- This is the last gear of a robot's wheel drive. It turns the axle, and must never slip on it.
- Datum: the outer face of the axle's collar, 8 mm across, against which the gear is pushed.
- From there the steel axle is 6.0 mm thick for 10.3 mm, with a rolled knurl under the gear. A fixed bush begins at 11.5 mm.
- The driving pinion is acetal: module 0.8, 12 teeth, shifted out by 0.3 module, at 22.0 mm centres. It covers 0 to 6 mm from the datum. A larger wheel in one piece with it, 31.9 mm across, turns beside this gear from 6.4 to 10.9 mm.
- The stage must reduce by about 3.6 to 1.
- Peak torque on the axle 0.6 N m, steady 0.15 N m, at 80 rpm, both ways.
- Closed case with grease; some fine dust may get in.
- Two per robot, 60,000 a year.

Peak torque settles both the teeth and the grip. The centre distance and ratio give 43 teeth of module 0.8, shifted in to match the pinion. At 0.6 N m they carry 0.6 / 0.0172 = 35 N. Over the full 6 mm of width that is about 21 MPa at the root, which suits PA6, and PA6 runs well on an acetal pinion. The gear is injection moulded.

At the axle the same torque is 0.6 / 0.003 = 200 N round the bore. A 6 mm hub would give a short grip, so a boss 9.6 mm across carries it on to 10 mm, still 1.5 mm short of the bush. The pinion's larger wheel comes within 22.0 - 15.95 = 6.05 mm of the axle's centre, so it passes the boss by 1.2 mm, and the gear's face by 0.4 mm: neither may grow much. The bore is 5.94 mm over its middle 5.2 mm, and opens by 1.5° toward both ends, so the core pins draw and the axle enters straight. The knurl bites into its wall.

The web is 2 mm thick with a recess on each side. That leaves 1.7 mm of rim under the teeth, and no thick ring to sink.

The model, in CadQuery:

```python
"""Axle gear."""

import math
import cadquery as cq

DRAFT = 0.6
LAND = 2.6
STAGE_3 = (0.8, 12, 43)
SHIFT, BACKLASH = 0.3, 0.16  # in modules
OUTPUT_W = 6


def polar(r, angle):
    return r * math.cos(math.radians(angle)), r * math.sin(math.radians(angle))


def turned(profile):
    """The profile (r, z) revolved about the Z axis."""
    return cq.Workplane("XZ").polyline(profile).close().revolve(360, (0, 0), (0, 1))


def gear_outline(stage):
    """Involute teeth of 20 degrees, one of them along +x. Wheels are shifted in."""
    module, teeth, shift = stage[0], stage[2], -SHIFT
    pitch, angle = module * teeth / 2, math.radians(20)
    base, tip, root = pitch * math.cos(angle), pitch + module * (0.9 + shift), pitch - module * (1.2 - shift)
    middle = (base + tip) / 2

    def half(r):
        roll = math.acos(min(base / r, 1))
        return math.degrees((math.pi / 2 + 2 * shift * math.tan(angle) - BACKLASH / 2) / teeth + math.tan(angle) - angle - math.tan(roll) + roll)

    sketch = cq.Workplane("XY").moveTo(*polar(root, -half(root)))
    for k in range(teeth):
        a = 360 * k / teeth
        if k:
            sketch = sketch.lineTo(*polar(root, a - half(root)))
        sketch = (
            sketch.lineTo(*polar(base, a - half(base)))
            .threePointArc(polar(middle, a - half(middle)), polar(tip, a - half(tip)))
            .lineTo(*polar(tip, a + half(tip)))
            .threePointArc(polar(middle, a + half(middle)), polar(base, a + half(base)))
            .lineTo(*polar(root, a + half(root)))
        )
    return sketch.close()


def toothed_wheel(stage, wide, hub_r):
    """A rim of teeth on a thinner web."""
    rim = stage[0] * (stage[2] / 2 - 3.6)
    wheel = gear_outline(stage).extrude(wide)
    deep = (wide - 2) / 2
    for z, way in ((0, 1), (wide, -1)):
        wheel = wheel.cut(turned([(hub_r, z), (rim, z), (rim - 0.15, z + way * deep), (hub_r + 0.15, z + way * deep)]))
    return wheel


gear = toothed_wheel(STAGE_3, OUTPUT_W, 6)

boss = cq.Workplane("XY", origin=(0, 0, OUTPUT_W)).circle(9.6 / 2).extrude(4, taper=DRAFT)
gear = gear.union(boss)

# A bore for the shaft: straight over its lands, and drafted from there to its mouths
top, floor, bore_r = OUTPUT_W + 4, OUTPUT_W - 1, 5.94 / 2
low, high = floor - LAND, floor + LAND
flare = math.tan(math.radians(1.5))
bore = turned([
    (0, 0),
    (bore_r + low * flare, 0),
    (bore_r, low),
    (bore_r, high),
    (bore_r + (top - high) * flare, top),
    (0, top),
])

result = gear.cut(bore)
```
